This part joins a sliding mast to its rail and its ball screw. Origin: mast's foot, middle of its rear face; x across, z up.

The mast, 95 wide, has 5.5 holes at x ±30, z 12 and 148, backed by threads, and seats for 4 mm dowels at x 0, z 28 and 132. The rail stands on a post whose face is 40.5 behind the mast; rail and block together are 28 high. The two blocks, 34 wide, sit at z 32 and 128 with M4 threads on a 26 square. The nut's housing, from x 27 to 77, has M5 threads at x 32.5 and 71.5, z 71.

Limit switches look at the part's back from x -22 to -33, and with the end buffers they are set for a height of 160.

The screw lifts with 200 N, 500 at peak. A push at the mast's head makes 47 N m. Make 150 a year.

Post and rail leave 40.5 − 28 = 12.5 mm, so this is a plate of that thickness. It decides how straight the mast stands, and I mill it from 6061-T6 on both faces.

The mast lies flat on the front, so the heads of the block and nut-housing screws must sink below it. Counterbores of 5 and 5.5 leave at least 7 mm under each head. The mast's own screws come from the back, since by then its wall hides the front.

Screws alone would let mast and rail settle askew. Two dowel holes of 3.98 hold pressed pins for the mast. On the back a rib, 5 wide and 3 high, starts 17 from the middle, and both blocks are pushed against it.

The plate runs from x -42, past the switches, to 77, the housing's edge. At the peak of 500 N the screw acts 52 beside the mast's axis and 81 behind it, so the blocks take about 500 N each, and the push at the head adds some 490.

The model, in build123d:

```python
"""Carriage. Origin at the mast's foot, on the face that the mast is dowelled and bolted to; the rail's blocks lie against the rib on its back."""

from build123d import *

CLEAR = {2.5: 2.9, 3: 3.4, 4: 4.5, 5: 5.5, 6: 6.6}
UNDERSIZE = 0.02
DOWEL_D = 4
DOWEL_PRESS = DOWEL_D - UNDERSIZE
BACK = (0, 1, 0)
FRONT = (0, -1, 0)
SIDES = (1, -1)
CARRIAGE_T = 12.5
CARRIAGE_H = 160
CARRIAGE_X = (-42, 77)
MAST_SCREWS, MAST_DOWELS = [(s * 30, z) for s in SIDES for z in (12, CARRIAGE_H - 12)], [(0, z) for z in (28, CARRIAGE_H - 28)]
BLOCK_Z, BLOCK_W, BLOCK_HOLES, BLOCK_RIB = (32, CARRIAGE_H - 32), 34, 26, (5, 3)
NUT_BLOCK_Z = 45
NUT_SCREWS = 39
NUT_SCREW_Z = 26
SCREW_X = 52


def on(at, way, x_way=None):
    """A place whose z axis points along way."""
    return Plane(origin=at, x_dir=x_way, z_dir=way).location


def square_of(x, y=None, at=(0, 0)):
    return [(at[0] + sx * x / 2, at[1] + sy * (y or x) / 2) for sx in SIDES for sy in SIDES]


def pair_of(pitch, at=(0, 0)):
    return [(at[0] + s * pitch / 2, at[1]) for s in SIDES]


BLOCK_SCREWS = [p for z in BLOCK_Z for p in square_of(BLOCK_HOLES, at=(0, z))]
NUT_BLOCK_SCREWS = pair_of(NUT_SCREWS, (SCREW_X, NUT_BLOCK_Z + NUT_SCREW_Z))
HEAD_SINK = 5.5  # counterbores of the carriage

with BuildPart() as plate:
    with BuildSketch(Plane.XZ):
        with Locations((CARRIAGE_X[0], 0)):
            RectangleRounded(CARRIAGE_X[1] - CARRIAGE_X[0], CARRIAGE_H, 4, align=Align.MIN)
    extrude(amount=-CARRIAGE_T)
    with Locations((BLOCK_W / 2, CARRIAGE_T, 0)):
        Box(*BLOCK_RIB, CARRIAGE_H, align=Align.MIN)
    with Locations(*[on((x, 0, z), FRONT) for x, z in MAST_DOWELS]):
        Hole(DOWEL_PRESS / 2)
    with Locations(*[on((x, 0, z), FRONT) for x, z in BLOCK_SCREWS]):
        CounterBoreHole(CLEAR[4] / 2, 4, HEAD_SINK - 0.5)
    with Locations(*[on((x, 0, z), FRONT) for x, z in NUT_BLOCK_SCREWS], *[on((x, CARRIAGE_T, z), BACK) for x, z in MAST_SCREWS]):
        CounterBoreHole(CLEAR[5] / 2, 4.75, HEAD_SINK)

result = plate.part
```
